The robot's caster fork needs a top plate that joins its two legs to the swivel pin.

Take the swivel axis and the plate's top face as datum. The 17 mm pin comes up from below, with a 26 mm head. A spacer, 24 mm across, sits on top, and pin and spacer leave 6 mm between them for the plate. The legs are 5 mm steel, 60 mm apart inside, equally spaced about the axis. Each is 52 mm long at the top, with a central tab 20 mm long and 5.5 mm high; the leg's shoulders meet the plate's underside.

The wheel's axle is 106 mm below the top face. It may take 850 N from any side, the most that the swivel's bearings allow. The fork turns full circle, with 100 mm of free radius at this height. Water and grit get everywhere. 300 a year.

A side blow is the hard case. 850 N acting 103 mm below the plate's middle makes 88 Nm, and half of it comes in from each leg. Beside the pin's hole 34.8 mm of width is left, so the stress is 43,800 / (34.8 × 6² / 6) = 210 MPa. S355 carries that at 6 mm and welds without fuss.

The plate is laser cut, flat, 52 × 82 mm. Its 52 mm matches the legs. Across, it runs 6 mm past each leg's outer face, which leaves a ledge for the weld.

Two slots, 0.1 mm clear all round, take the tabs and set the legs square and at the right spacing before welding. The tabs end 0.5 mm below the top, so the weld there can fill the slot. The pin's hole is 17.2 mm. Powder coating follows once the legs are in, with the hole plugged and the faces under the pin's head (26 mm across) and the spacer (24 mm) masked. A coat of 0.06 to 0.1 mm a side would take most or all of the hole's 0.2 mm clearance, and under the clamped faces it would creep and let the pin work loose. The bare steel is greased at assembly.

The part in CadQuery (millimetres):

```python
"""Fork crown."""

import cadquery as cq

SIDES = (-1, 1)  # right, left
B6203 = (17, 40, 12, 24.4)
FORK_T = 5
FORK_IN = 60
FORK_HALF = 26
FORK_TAB = 10
CROWN_T = 6

half, y = FORK_IN / 2 + FORK_T + 6, (FORK_IN + FORK_T) / 2
crown = (
    cq.Workplane("XY")
    .rect(2 * FORK_HALF, 2 * half)
    .extrude(-CROWN_T)
    .edges("|Z")
    .fillet(3)
    .faces(">Z")
    .workplane(origin=(0, 0, 0))
    .pushPoints([(0, s * y) for s in SIDES])
    .rect(2 * (FORK_TAB + 0.1), FORK_T + 0.2)
    .cutThruAll()
    .faces(">Z")
    .workplane(origin=(0, 0, 0))
    .hole(B6203[0] + 0.2)
)

result = crown
```
